This is the bed of a telescoping slide for student robots. It joins the slide and its motor to the robot's frame.

Datums: motor end, centre line, top face.
- Robot frame: 4 mm holes on an 8 mm grid, 14 mm bores at 24 mm pitch.
- Motor block: M4 at 8 and 40 mm from the motor end, 16 mm to the belt side.
- Rear slide seat: M4 at 56 mm (16 to the belt side) and 80 mm (8 to the belt side).
- Front slide seat: M4 at 344 mm, 16 to the belt side and 8 to the far side. The rail ends at 360 mm.
- Guide idler: M4 crosswise at 48 mm, 8 mm below the top face. Its pack starts 24 to 25 mm from the centre line.
- Screw heads and nuts, up to 5 mm high, sit underneath.
- Load: 310 N toward the motor end, 3.5 mm above the top face and 30.5 mm to the belt side.
- Indoor use; 200 a year.

Every joint falls on the robot's 8 mm grid, so one regular pattern serves the slide, the motor and the frame. I use an extruded 6063-T6 channel, 48 × 12 mm with 2.5 mm walls, legs down. It is sawn to 360 mm, where the rail ends, then drilled, milled and anodised.

The legs leave 9.5 mm below the web, enough for the 5 mm nuts. They stiffen the web, which loses much of its metal to fourteen 14 mm bores, the 4.1 mm holes and the slots. At a bore about 68 mm² of section remains, so 310 N gives a direct stress of 4.6 MPa; bending from the offset load comes on top.

Each leg has a row of 4.1 mm holes, 4 mm above its edge. That is 8 mm below the top face, where the guide idler's screw must pass. The leg's outside lies 24 mm from the centre line, at the idler pack's seat.

The part in CadQuery (millimetres):

```python
"""Base channel. The motor end is x = 0; the legs stand on z = 0, so the top face is z = 12. The belt side is -y."""

import math
import cadquery as cq

GRID = 8
GRID_HOLE = 4.1
BORE = 14
BORE_PITCH = 24
HUB_CIRCLE = GRID * math.sqrt(2)  # radius through the four holes of the 16 mm square
CHANNEL_W = 48
CHANNEL_WALL = 2.5
CHANNEL_R = 0.4
BASE_L = 360
BASE_H = 12
SIDE_HOLE_Z = 4


def channel_blank(length, height):
    """A channel that stands on its legs, from x = 0 to -length."""
    outer = CHANNEL_W / 2
    inner = outer - CHANNEL_WALL
    return (
        cq.Workplane("YZ")
        .polyline([
            (-outer, 0), (-outer, height), (outer, height), (outer, 0),
            (inner, 0), (inner, height - CHANNEL_WALL), (-inner, height - CHANNEL_WALL), (-inner, 0),
        ])
        .close()
        .extrude(-length)
        .edges("|X")
        .fillet(CHANNEL_R)
    )


def grid_cutter(length, top):
    """Bores, holes and slots of a face that runs from x = 0 to -length."""
    bores = [(-x, 0) for x in range(BORE_PITCH, length, BORE_PITCH)]
    holes = [(-x, row * GRID) for x in range(GRID, length, GRID) if x % BORE_PITCH for row in (-2, -1, 1, 2)]

    # slots run from the hub circle to the second grid line, or to the next hub circle
    slot_mid = (HUB_CIRCLE + 2 * GRID) / 2
    slot_length = 2 * GRID - HUB_CIRCLE + GRID_HOLE
    link_length = BORE_PITCH - 2 * HUB_CIRCLE + GRID_HOLE
    cross_slots = [(x, side * slot_mid) for x, _ in bores for side in (-1, 1)]
    end_slots = [(bores[0][0] + slot_mid, 0), (bores[-1][0] - slot_mid, 0)]
    link_slots = [(x - BORE_PITCH / 2, 0) for x, _ in bores[:-1]]

    return (
        cq.Workplane("XY", origin=(0, 0, top))
        .pushPoints(bores).circle(BORE / 2)
        .pushPoints(holes).circle(GRID_HOLE / 2)
        .pushPoints(cross_slots).slot2D(slot_length, GRID_HOLE, 90)
        .pushPoints(end_slots).slot2D(slot_length, GRID_HOLE)
        .pushPoints(link_slots).slot2D(link_length, GRID_HOLE)
        .extrude(-CHANNEL_WALL)
    )


# one row of holes in each leg
side_holes = (
    cq.Workplane("XZ")
    .center(-BASE_L / 2, SIDE_HOLE_Z)
    .rarray(GRID, GRID, BASE_L // GRID - 1, 1)
    .circle(GRID_HOLE / 2)
    .extrude(CHANNEL_W / 2, both=True)
)

result = channel_blank(BASE_L, BASE_H).cut(grid_cutter(BASE_L, BASE_H)).cut(side_holes)
```
